We need a cover for the service opening in the underside of a bench water bath. Through it a fitter reaches the heater nuts and wiring. The opening is 300 × 190 mm with 8 mm corner radii. Its centre, at x 75, y 150 in cabinet coordinates, is the datum.

The 1.5 mm base plate has M4 nuts at x ±157.5, y ±102.5 from there. The cover goes on from below, and the bench is 10 mm under the base, screw heads included. It carries nothing but its own weight, but it must keep fingers away from mains parts and be earthed. The earth core ends at x -105, y +50, on a press-in M4 stud that needs a 4 mm hole. The underside may get wet. We build 60 a year.

This is a flat lid with four screws, so a laser-cut plate does it without a bend. I use 1.2 mm DC01 steel, powder coated against drips, with the earth point masked so that the core meets bare metal.

The plate is 330 × 220 mm, which laps the opening by 15 mm all round. The screws lie in the middle of that lap, 7.5 mm from the plate's edge. Their holes are 5.5 mm for M4: the 1.5 mm of play lets a fitter start all four screws from below, and a 7.6 mm button head still covers the hole. The corners have a 6 mm radius.

With a 2.2 mm screw head under it, the plate takes 3.4 mm of the 10 mm above the bench. The 4 mm hole for the earth stud sits where the core ends.

The model, in build123d:

```python
"""Hatch. x and y are the cabinet's, with the opening's centre at x 75, y 150; z counts from the plate's underside."""

from build123d import *

SIDES = (-1, 1)
CLEAR = {3: 3.4, 4: 4.5, 5: 5.5, 6: 6.6, 8: 9}
SHELL_T = 1.2
HATCH, HATCH_SIZE, HATCH_LAP = (75, 150), (300, 190), 15  # in the base, under the heaters' nuts
HATCH_SCREWS = [(HATCH[0] + s * (HATCH_SIZE[0] + HATCH_LAP) / 2, HATCH[1] + t * (HATCH_SIZE[1] + HATCH_LAP) / 2) for s in SIDES for t in SIDES]
HATCH_EARTH = (-30, 200)


def circles(d, places, plane=Plane.XY):
    with BuildSketch(plane) as pattern:
        with Locations(*places):
            Circle(d / 2)
    return pattern.sketch


with BuildPart() as hatch:
    with BuildSketch():
        with Locations(HATCH):
            RectangleRounded(*[size + 2 * HATCH_LAP for size in HATCH_SIZE], 6)
    extrude(amount=SHELL_T)
    for d, places in ((CLEAR[5], HATCH_SCREWS), (4, [HATCH_EARTH])):
        extrude(circles(d, places), SHELL_T, mode=Mode.SUBTRACT)

result = hatch.part
```
